On top of a lamp's water tank, a 4 mm valve needle passes through a guide that must keep splashes in and house a spring. Taking the tank's flat seat as zero and up as positive, the 0.5 mm skin has an 8.4 mm hole in a flat 10.7 mm across; the needle carries a 2.5 x 1 mm O-ring in a groove of 2.55 mm diameter, centred at -7.8 mm when shut, and rises 2 mm to open fully; the spring, 6 mm outside, must be 8 mm long under a knob whose 6.2 mm shank ends at +3.2 mm and whose wider skirt starts at +4.6 mm. The spring pushes with 8 N, the tank is soldered sheet brass, and the yearly need is 50,000.

It is a small round piece with a sealing bore, so I turn it from C360 bar, which cuts cleanly and solders to the tank.

The 8.2 mm spigot drops through the skin with 0.2 mm for solder, and the 10.5 mm shoulder sits on the flat. The spring's length sets the well: 8 mm below the knob's shank puts its floor at -4.8 mm. The well is 6.5 mm across, free of both the spring and the shank.

Below it a 4.2 mm bore runs down to -10.3 mm. The gland is (4.2 - 2.55) / 2 = 0.825 mm deep, so the 1 mm ring is squeezed about 17%. The bore is long enough to keep the ring's middle inside through the 2 mm lift. A short cone at the bore's top leads the ring in without cutting it. The boss ends at +4.2 mm, 0.4 mm under the knob's skirt.

The part in FreeCAD (millimetres):

```python
"""Valve boss. z points up, and the tank's flat seat, the brief's zero, is at z = 145.3 (BOSS_SEAT_Z)."""

import FreeCAD as App
import Part
from FreeCAD import Vector
from math import sqrt

BOSS_D = 10.5
BOSS_TOP = 149.5
BOSS_Z, BOSS_SEAT_Z, BOSS_SPIGOT_D, BOSS_BORE, WELL_D, WELL_Z = 135, 145.3, 8.2, 4.2, 6.5, 140.5
BOSS = [(BOSS_SPIGOT_D / 2, BOSS_Z), (BOSS_SPIGOT_D / 2, BOSS_SEAT_Z), (BOSS_D / 2 - 0.3, BOSS_SEAT_Z), (BOSS_D / 2, BOSS_SEAT_Z + 0.3),
        (BOSS_D / 2, BOSS_TOP - 1.2), (5.7, BOSS_TOP - 0.8), (5.7, BOSS_TOP)]


def turned(contour):
    """A section turned about the upright of its plane."""
    section = [(0, contour[0][1]), *contour, (0, contour[-1][1]), (0, contour[0][1])]
    wire = Part.makePolygon([Vector(x, 0, z) for x, z in section])
    return Part.Face(wire).revolve(Vector(0, 0, 0), Vector(0, 0, 1), 360)


bore = Part.makeCylinder(BOSS_BORE / 2, BOSS_TOP - BOSS_Z, Vector(0, 0, BOSS_Z))
well = Part.makeCylinder(WELL_D / 2, BOSS_TOP - WELL_Z, Vector(0, 0, WELL_Z))
boss = turned(BOSS).cut(bore).cut(well)

# leads the O-ring in
lead_h = 0.3 * sqrt(3)
lead = Part.makeCone(BOSS_BORE / 2, BOSS_BORE / 2 + 0.3, lead_h, Vector(0, 0, WELL_Z - lead_h))
boss = boss.cut(lead).removeSplitter()

result = boss
Part.show(result)
```
